Design the body of a tool drawer, 14,000 a year. It holds a tray of 380 x 450 x 50 mm, 25 kg. Positions are from the front's lower edge, in the middle, drawer shut; travel is 500 mm.

- Slides: inner faces 213.8 mm from the middle, up to 0.8 mm more room allowed; 4 mm rivets at 70 and 500 mm depth, 27 mm up.
- Front: flange under the floor, top 1 mm up; face 1 mm thick to 38 mm height, then sloping 30 degrees inward to a riser whose back is at 20 mm.
- Left, from 215.5 mm outward: a safety wedge, tip 35 mm back and 58.5 mm up, to be lifted 7.5 mm and held up at full travel. A bar top at the same height, 24.6 to 51.4 mm back, must be free to rise 7.5 mm while the drawer is shut, and must then stop it. Once the drawer is out, it must keep this bar down, so that no lower drawer can open.
- Right, likewise: a lock tooth, 24.6 to 26.6 mm back, drops from 68 to 58.1 mm height and must stop the drawer.
- Cabinet back: 539 mm. Next drawer: 76 mm up.

Besides holding a tray, this box works a lock and a safety bar, so its rims matter as much as its floor. It is one blank of 1 mm steel, cut and beaded in a die, folded, spot welded at corner tabs and powder coated.

It is 426.8 mm wide, 0.4 mm clear of each slide. The sides reach 66 mm up, follow the front's slope and butt on its riser. Ten staggered beads, 3 mm high, stiffen the floor.

Each side's top turns out 10 mm and down 6 mm. This rim lifts the wedge from 58.5 to 66 mm, and its lower edge at 60 mm passes 1.5 mm over the bar top and so keeps that bar down. A bar already raised to 66 mm stands before the rim and stops the drawer. The left rim starts at 54.4 mm, 3 mm behind the bar; the right one at 29.6 mm, 3 mm behind the tooth.

Both run on past the box's back to 536 mm. At full travel they end at 36 mm, the left one just still under the wedge's tip.

CAD program (CadQuery, mm):

```python
"""Drawer box."""

from math import radians, tan
import cadquery as cq

THIN = 1.0
BAR_T = 2.0
CLEAR = 3
CAB_W = 525
STILE = 37
OPEN_W = CAB_W - 2 * STILE
UPRIGHT_X = OPEN_W / 2 + THIN  # the faces that carry the slides
HAT_W = 40
STILE_D = 24
SLIDE_DEEP = 12.7
OUTER_HOLES, INNER_HOLES = (37, 261, 453), (35, 250, 465)  # back from the front end
OUTER_RIVETS, INNER_RIVETS = OUTER_HOLES[::2], INNER_HOLES[::2]
SLIDE_Y, SLIDE_PLAY = 35, 0.4  # the standard's side space is 12.7 to 13.5; the coats take 0.16 of the play
RIVET_HOLE = 4.3
FACE_H = 38
PULL_D = 20
PULL_SLOPE = 30
PULL_RISE = (PULL_D - THIN) * tan(radians(PULL_SLOPE))
SLIDE_Z = 27
BOX_W = 2 * (UPRIGHT_X - SLIDE_DEEP - SLIDE_PLAY)
BOX_D, BOX_H, RIM, RIM_LIP = 525, 66, 10, 6
RIM_END, TAIL_Z = 536, 40  # the side rims run on past the back, and stay under lock and interlock at full extension
TAB, TAB_Z, TAB_H, TAB_GAP = 16, 8, 26, 0.1
BEAD_PITCH, BEAD_L, BEAD_W, BEAD_H, BEAD_X = 55, 170, 14, 3, 100
BEADS = [(x, row * BEAD_PITCH) for row in range(-3, 4) for x in ((0,) if row % 2 else (-BEAD_X, BEAD_X))]  # staggered
GUIDE_PLAY = 0.6
BAR_FRONT, BAR_REAR = STILE_D + GUIDE_PLAY, SLIDE_Y + OUTER_RIVETS[0] - HAT_W / 2 - GUIDE_PLAY
RIM_STARTS = (BAR_REAR + CLEAR, BAR_FRONT + BAR_T + CLEAR)  # left and right: just behind interlock and tooth


def folded(section, t, *middle_line):
    """Section of a sheet that is bent at each corner of its middle line."""
    points = [cq.Vector(*point) for point in middle_line]
    side = cq.Vector(0, 0, t / 2)
    start = points[0] + side.cross((points[1] - points[0]).normalized())
    section = section.moveTo(start.x, start.y)
    for line in (points, points[::-1]):  # out along one face of the sheet, back along the other
        ways = [(b - a).normalized() for a, b in zip(line, line[1:])]
        if line is not points:
            here = line[0] + side.cross(ways[0])
            section = section.lineTo(here.x, here.y)
        for corner, a, b in zip(line[1:], ways, ways[1:]):
            setback = 1.5 * t * a.cross(b).Length / (1 + a.dot(b))
            flat = corner - a * setback + side.cross(a)
            here = corner + b * setback + side.cross(b)
            section = section.lineTo(flat.x, flat.y).tangentArcPoint((here.x, here.y), relative=False)
        end = line[-1] + side.cross(ways[-1])
        section = section.lineTo(end.x, end.y)
    return section.close()


# One blank: floor, sides with returned rims, back, and four corner tabs for spot welds
t = THIN
x, floor, rim, back = (BOX_W - t) / 2, 1.5 * t, BOX_H - t / 2, BOX_D - 1.5 * t - TAB_GAP
front, rear, lip, edge, crease = 3 * t, back - 1.5 * t, x + RIM, BOX_H - RIM_LIP, FACE_H - 1.5 * t
box = folded(
    cq.Workplane("XZ", origin=(0, front, 0)), t,
    (-lip, edge), (-lip, rim), (-x, rim), (-x, floor), (x, floor), (x, rim), (lip, rim), (lip, edge),
).extrude(front - RIM_END)

# the sides follow the slope of the pull and butt on its riser, and end in tails
slope = (
    cq.Workplane("YZ")
    .polyline([(t, crease), (PULL_D, crease + PULL_RISE), (PULL_D, BOX_H), (t, BOX_H)])
    .close()
    .extrude(BOX_W, both=True)
)
tails = (
    cq.Workplane("YZ")
    .moveTo(rear, 0)
    .rect(RIM_END - rear, TAIL_Z, centered=False)
    .extrude(BOX_W, both=True)
)
box = box.cut(slope).cut(tails)

for s, start in zip((-1, 1), RIM_STARTS):  # room for the interlock and the lock's tooth
    box = box.cut(
        cq.Workplane(origin=(s * x, 0, edge)).box(3 * RIM, 2 * start, RIM_LIP, centered=(True, True, False))
    )

box = box.union(
    folded(cq.Workplane("YZ"), t, (front, floor), (back, floor), (back, rim), (BOX_D - t + RIM, rim))
    .extrude(x - 1.5 * t, both=True)
)

tabs = folded(
    cq.Workplane(origin=(0, 0, TAB_Z)), t,
    (x - TAB, 1.5 * t), (x, 1.5 * t), (x, BOX_D - t / 2), (x - TAB, BOX_D - t / 2),
).extrude(TAB_H)
box = box.union(tabs).union(tabs.mirror("YZ"))

# beads stiffen the floor
beads = (
    cq.Workplane(origin=(0, BOX_D / 2, 2 * t))
    .pushPoints(BEADS)
    .slot2D(BEAD_L + 2 * BEAD_H, BEAD_W + 2 * BEAD_H)
    .extrude(BEAD_H, taper=45)
)
box = box.union(beads).cut(beads.translate((0, 0, -t)))

rivet_holes = (
    cq.Workplane("YZ")
    .pushPoints([(SLIDE_Y + y, SLIDE_Z) for y in INNER_RIVETS])
    .circle(RIVET_HOLE / 2)
    .extrude(BOX_W, both=True)
)
result = box.cut(rivet_holes)
```
